Two rods keep a robot's tool level, and a link at the elbow joins them. It turns on the elbow shaft on a sealed bearing of 50 × 80 × 40 mm. From that axis, with X level toward the tool, the rods' studs stand at (345, 289) and (−376, 137) mm. The rods run in a plane 48 mm nearer to the arm than the bearing's middle; each stud's root is 30 mm thick, 36 mm long and starts 28 mm from the rods' plane. The arm's ear is 65 mm inward of the bearing's middle. A sleeve on the shaft fills the space between: it is 80 mm thick up to 32 mm inward of the bearing's middle, and from there a 60 mm neck runs on to the bearing's inner ring. Each rod pulls or pushes with up to about 5.5 kN at rest; allow double in a hard stop. Outdoor weather plays no part. Forty are needed a year.

Three pivots in two planes, with forces that reverse, call for a stiff triangular frame. It is sand cast in ductile iron, which takes reversing loads well, and 40 a year justify a simple pattern.

The body is a flat triangle 35 mm thick, with a large window where little force flows. A flat shape with 3° of draft moulds easily.

Bosses at the two studs reach 14 mm out of the body toward the rods. Their bores go right through, 49 mm long, so the 36 mm roots are held over their full length and can be pressed out again from behind.

The 80 mm bearing seat is bored from the outer side and ends at a lip with a 70 mm opening; a 7 mm recess in front of the bearing takes a cover. The hub reaches 27 mm inward, which leaves 38 mm to the arm's ear but only 5 mm to the sleeve's shoulder; the sleeve's neck passes the lip with 5 mm all round. All three bores are made from one datum, because their distances keep the tool level.

The model, in build123d:

```python
"""Elbow link."""

import math
from functools import cache
from build123d import *

def polar(radius, angle):
    return (radius * math.cos(math.radians(angle)), radius * math.sin(math.radians(angle)))


def circle_of(radius, count, first=0):
    return [polar(radius, first + k * 360 / count) for k in range(count)]


def corners(x, y):
    return [(x, y), (-x, y), (-x, -y), (x, -y)]


DRAFT = 2
LOWER_L = 1280
LEVEL_REAR, LEVEL_FRONT = polar(400, 160), polar(450, 40)  # short sides of the two levelling parallelograms
SMALL_BEARING = (30, 55, 34)
LARGE_BEARING = (50, 80, 40)
SEAL_W = 7
SKIRT_R = 298
CLAMP_D = 8
CLAMP_HOLES = {"base": corners(345, 60), "ring": circle_of(SKIRT_R + 1, 8), "cheeks": [(45, 590), (45, 480), (402, 500), (420, 1045), (190, 490)],
               "deck": [(x, s * y) for x, y in ((355, 40), (355, 120), (355, 200), (280, 220), (-238, 232)) for s in (1, -1)],
               "crank": [(175, -5), (165, 110), (400, 25)], "lower arm": [(168, 50), (205, -90)], "rod": [(150, 0), (LOWER_L - 150, 0)],
               "upper arm": [(800, 100), (1060, 55), (-220, 50)], "link": [(262, 245), (-277, 120)], "wrist": [(150, 30), (230, 130), (280, 0)], "pedestal": circle_of(280, 4, 45)}
ADD = Mode.ADD
CUT = Mode.SUBTRACT
ORIGIN = [(0, 0)]


def wrap(*circles):
    """A face whose outline runs anticlockwise from circle to circle (x, y, r); a negative r is a hollow."""
    spans = []
    for (ax, ay, ar), (bx, by, br) in zip(circles, circles[1:] + circles[:1]):
        heading = math.atan2(by - ay, bx - ax) + math.asin((ar - br) / math.hypot(bx - ax, by - ay))
        out = Vector(math.sin(heading), -math.cos(heading))
        spans.append((Vector(ax, ay) + out * ar, Vector(bx, by) + out * br))
    edges = []
    for (a, b), (c, _) in zip(spans, spans[1:] + spans[:1]):
        edges.append(Edge.make_line(a, b))
        if (c - b).length > 1e-6:
            edges.append(Edge.make_tangent_arc(b, b - a, c))
    return Face(Wire(edges))


def outline(*points):
    """A face through corners (x, y), or (x, y, r) where the corner is rounded."""
    if sum(a[0] * b[1] - b[0] * a[1] for a, b in zip(points, points[1:] + points[:1])) < 0:
        points = points[::-1]
    circles = []
    for before, here, after in zip(points[-1:] + points[:-1], points, points[1:] + points[:1]):
        corner, radius = Vector(*here[:2]), here[2] if len(here) > 2 else 0
        back, on = (Vector(*before[:2]) - corner).normalized(), (Vector(*after[:2]) - corner).normalized()
        centre = corner + (back + on) * (radius / abs(on.cross(back).Z)) if radius else corner
        circles.append((centre.X, centre.Y, math.copysign(radius, on.cross(back).Z)))
    return wrap(*circles)


def slot(a, b, r):
    return wrap((*a, r), (*b, r))


def disc(r, at=(0, 0)):
    return Face(Wire.make_circle(r, Plane((*at, 0))))


def pad(face, z0, z1, draft=0, edge=0, mode=ADD, on=Plane.XY):
    """Extrudes a sketch from z0 to z1; it narrows by the draft, and its far edge is rounded, or chamfered by a negative size."""
    with BuildPart() as feature:
        extrude(face, abs(z1 - z0), dir=(0, 0, 1), taper=draft)
        if edge:
            (fillet if edge > 0 else chamfer)(feature.faces().sort_by(Axis.Z)[-1].outer_wire().edges(), abs(edge))
    add(on.location * Pos(0, 0, z0) * (feature.part if z1 > z0 else feature.part.mirror(Plane.XY)), mode=mode)


def cast_hole(d, z0, z1, at=ORIGIN):
    """It widens with the draft from z0, the side of the parting."""
    turned((0, z0), (d / 2, z0), (d / 2 + abs(z1 - z0) * math.tan(math.radians(DRAFT)), z1), (0, z1), at=at, mode=CUT)


def boss(d, z0, z1, at=ORIGIN, on=Plane.XY, mode=ADD):
    with Locations(*[on.location * Pos(x, y, (z0 + z1) / 2) for x, y in at]):
        Cylinder(d / 2, abs(z1 - z0), mode=mode)


def bore(d, z0, z1, at=ORIGIN, on=Plane.XY):
    boss(d, z0, z1, at, on, CUT)


def turned(*profile, at=ORIGIN, on=Plane.XY, mode=ADD):
    """Revolves a profile of (r, z) about Z."""
    with BuildPart() as feature:
        revolve(Plane.XZ * outline(*profile), Axis.Z)
    with Locations(*[on.location * Pos(x, y) for x, y in at]):
        add(feature.part, mode=mode)


def seat(d, z, depth, at=ORIGIN, on=Plane.XY, lead=0.8):
    """A bored seat from the face at z, with its lead-in; the depth's sign is its way."""
    way = math.copysign(1, depth)
    turned((0, z), (d / 2 + lead, z), (d / 2, z + way * lead), (d / 2, z + depth), (0, z + depth), at=at, on=on, mode=CUT)


@cache
def elbow_link_skin():
    """Its outer face lies at the mould's parting; z = 0 is the middle of its bearing, and +Z points away from the arm."""
    half = LARGE_BEARING[2] / 2
    with BuildPart() as part:
        pad(wrap((0, 0, 72), (*LEVEL_FRONT, 48), (*LEVEL_REAR, 55)), half + 9, 14 - half, 3, 6)
        pad(outline((-5, 78, 50), (235, 232, 12), (-230, 128, 12)), 14 - half, half + 9, 3, mode=CUT)
        pad(slot((250, 238), (285, 258), 19), 14 - half, half - 6, 15, mode=CUT)
        pad(slot((-300, 122), (-255, 118), 22), 14 - half, half - 6, 15, mode=CUT)
        pad(disc(58), 16 - half, -half - SEAL_W - 3, 8)
        for at in (LEVEL_FRONT, LEVEL_REAR):
            pad(disc(34, at), 16 - half, -half - 3, 8)
        cast_hole(60, half + 9, -half - SEAL_W - 3)
    return part.part


half, studs = LARGE_BEARING[2] / 2, [LEVEL_FRONT, LEVEL_REAR]
with BuildPart() as part:
    add(elbow_link_skin())
    bore(CLAMP_D, -half, half + 9, CLAMP_HOLES["link"])
    bore(120, half + SEAL_W, half + 9)
    bore(120, -half - SEAL_W - 3, -half - SEAL_W)
    seat(LARGE_BEARING[1], half + SEAL_W, -2 * half - SEAL_W)
    bore(LARGE_BEARING[1] - 10, -half - SEAL_W, 0)
    bore(72, -half - 3, -half, studs)
    seat(SMALL_BEARING[0], -half, 2 * half + 9, studs)

result = part.part
```
